Design the removable plug that carries one bearing of a water-filled motor. It enters a liner whose bore is 16.4 mm near the mouth and 16.2 mm at 10 mm depth. The mouth opens in the flat floor of a 33.4 mm socket, which is the datum. A 14 x 1.5 mm O-ring must grip the liner 2.5 mm below that floor, beyond a short lead-in. The bearing's rubber pad, 11.4 mm across and 7.3 mm long, pushes in from the inner end, and its 13.8 mm lip must rest 10 mm below the floor, because this sets the rotor's end float. A cage sleeve, 30.5 mm in bore, ends 2.2 mm above the floor. Users push the plug out with the shaft for cleaning in weak acid. 20,000 a year.

The rotor's end float depends on how deep the pad sits, so the holder needs a firm stop. A 32.8 mm flange rests on the socket floor, and the nose ends exactly 10 mm below it. The flange is 2 mm thick, which leaves 0.2 mm under the cage sleeve. The cage therefore keeps the holder from working out.

The O-ring's gland is 14.06 mm across and 2.1 mm wide, which squeezes the 1.5 mm cord by about 23%. That grips, yet lets go when the shaft is pushed. Beyond the ring, a land with 0.11 to 0.16 mm of play a side centres the plug, and its end is chamfered.

The pad's bore runs right through, from 11.2 mm at the inner end to 10.8 mm, so the shaft can pass. About 1.5 mm of wall remains under the gland. It is injection moulded in ABS, and two slides form the gland.

CAD program (OpenSCAD, mm):

```openscad
// Bearing holder. Plugs the liner, gripped by an O-ring; the shaft pushes it out for cleaning.

$fn = 96;

SHOULDER = 27;
LINER_R = 8.2;
SHEET = 0.5;
SHEETS = 50;
STACK = SHEET * SHEETS;
WASHER_T = 1;
FLANGE_T = 1.5;
END_FLOAT = 0.6;
PAD_R = 5.5;
PAD_LIP = 1.7;
HOLDER_R = 16.4;
HOLDER_T = 2;
GLAND_AT = -2.5;
GLAND_W = 2.1;
HOLDER_RING = 14;
BUSH_AT = STACK / 2 + WASHER_T + END_FLOAT / 2;
LINER_END = BUSH_AT + FLANGE_T + PAD_LIP;

// A solid of revolution about Z from its (r, z) outline.
module turned(outline) {
    rotate_extrude()
        polygon(outline);
}

nose = LINER_END - SHOULDER;
plug = LINER_R - 0.1;
gland = HOLDER_RING / 2 + 0.03;
near = GLAND_AT + GLAND_W / 2;
far = GLAND_AT - GLAND_W / 2;

turned([
    [PAD_R - 0.08, HOLDER_T],
    [HOLDER_R, HOLDER_T],
    [HOLDER_R - 0.05, 0],
    [plug, 0],
    [plug - 0.02, near],
    [gland, near],
    [gland, far],
    [plug - 0.04, far],
    [plug - 0.14, nose + 0.5],
    [plug - 0.5, nose],
    [PAD_R + 0.1, nose]
]);
```
